Shaft, worm and handle arm for a hand-cranked music box. Distances are from the shaft's inner end, along its axis, which lies 20.3 mm above the table.

- **Bearings:** plastic slots 2.5 mm wide at 4.7 to 8.1 and 28.7 to 32.9, loaded from above and then closed.
- **End thrust:** inward on a fixed stop at −0.1; outward through a bought 1.5 mm E-clip, 0.4 mm thick, against the face at 4.7.
- **Wheel:** acetal, 36 straight teeth, module 0.25, 20 degrees; axis 5.75 mm below, crossing at 19.6. One tooth per turn.
- **Case wall:** outer face at 40.2.
- **Knob:** 5.7 mm diameter, 8.2 mm long. The bore is 2.6 mm for 6.7 mm, then 4 mm for the outer 1.5 mm. It must spin freely and stay on.

A 20 N push may land on the knob from above, below or the side. Annual need: 100,000.

Everything can be formed from one 2.4 mm drawn C45 wire, nickel plated. It stays unhardened, since the worm only drives acetal.

At the knob's outer end the push acts 29.2 mm beyond the outer bearing: 584 N mm, or 430 MPa in the wire. At the near end of the worm about 360 N mm remains, which is 535 MPa on the 1.9 mm root. Drawn C45 yields near 600 MPa.

The single-start worm has a 0.785 mm lead and is rolled up to 3 mm, proud of the wire, which keeps its root thicker than a thread cut into the wire. A 1.5 mm groove takes the clip.

The arm stands 3.1 mm clear of the wall. Its 10.5 mm throw keeps the knob 7 mm above the table. Both bends have a 3 mm radius.

Two swaged ears, 3.8 mm across, stop the knob inward. The wire's end is spun over to 3.1 mm inside the knob's recess, leaving 0.5 mm of end play.

CAD program (CadQuery, mm):

```python
"""Crank."""

from math import pi, radians, tan
import cadquery as cq

MODULE = 0.25
PRESSURE_ANGLE = 20
DEDENDUM = 0.3
BACKLASH = 0.08
WIRE, WORM_D, WORM_TAPER = 2.4, 3, 30  # the rolled thread stands proud of the wire
LEAD = pi * MODULE
WORM_R = WORM_D / 2 - MODULE
SHAFT_X = -8.2
DRUM_X = 11.4
CLIP_AT = 4.1
CLIP_GROOVE = 1.5
CLIP_SLOT = 0.45
WORM_MID, WORM_TURNS = DRUM_X - SHAFT_X, range(-7, 4)
WORM_FROM, WORM_L = WORM_MID + WORM_TURNS.start * LEAD, len(WORM_TURNS) * LEAD
ARM_AT, THROW, BEND_R = 44.5, 10.5, 3
STOP_AT, STOP_T, STOP_W, STOP_SPAN = 53.1, 0.5, 1.2, 3.8
EDGE_BREAK = 0.2
FLARE_AT, FLARE_T, FLARE_D = 60.8, 0.4, 3.1


def crank_wire(reach):
    path = (
        cq.Workplane("XZ")
        .lineTo(ARM_AT - BEND_R, 0)
        .tangentArcPoint((ARM_AT, BEND_R), relative=False)
        .lineTo(ARM_AT, THROW - BEND_R)
        .tangentArcPoint((ARM_AT + BEND_R, THROW), relative=False)
        .lineTo(reach, THROW)
        .wire()
    )
    return cq.Workplane("YZ").circle(WIRE / 2).sweep(path)


root, over = WORM_R - DEDENDUM, WORM_R + DEDENDUM
narrow, wide = (LEAD / 4 + BACKLASH / 2 + side * DEDENDUM * tan(radians(PRESSURE_ANGLE)) for side in (-1, 1))
turn = (
    cq.Workplane("XZ")
    .polyline([(root, -narrow), (over, -wide), (over, wide), (root, narrow)])
    .close()
    .sweep(cq.Wire.makeHelix(LEAD, LEAD, WORM_R), isFrenet=True)
    .rotate((0, 0, 0), (0, 1, 0), 90)
)

crank = crank_wire(FLARE_AT).faces("<X").edges().chamfer(EDGE_BREAK)

# Rolled clip groove and worm
groove = (
    cq.Workplane("XY")
    .moveTo(CLIP_AT, CLIP_GROOVE / 2)
    .rect(CLIP_SLOT, WIRE, centered=False)
    .revolve(360, (0, 0, 0), (1, 0, 0))
)
run = (WORM_D - WIRE) / 2 / tan(radians(WORM_TAPER))
worm = (
    cq.Workplane("XY")
    .polyline([
        (WORM_FROM, WIRE / 2),
        (WORM_FROM + WORM_L, WIRE / 2),
        (WORM_FROM + WORM_L - run, WORM_D / 2),
        (WORM_FROM + run, WORM_D / 2),
    ])
    .close()
    .revolve(360, (0, 0, 0), (1, 0, 0))
)
crank = crank.cut(groove).union(worm)
for k in WORM_TURNS:
    crank = crank.cut(turn.translate((WORM_MID + k * LEAD, 0, 0)))

# two swaged ears
ears = (
    cq.Workplane("YZ", origin=(STOP_AT, 0, THROW))
    .slot2D(STOP_SPAN, STOP_W, 90)
    .extrude(STOP_T)
)
# the end is spun over inside the knob
flare = (
    cq.Workplane("YZ", origin=(FLARE_AT, 0, THROW))
    .circle(FLARE_D / 2)
    .extrude(FLARE_T)
)

result = crank.union(ears).union(flare)
```
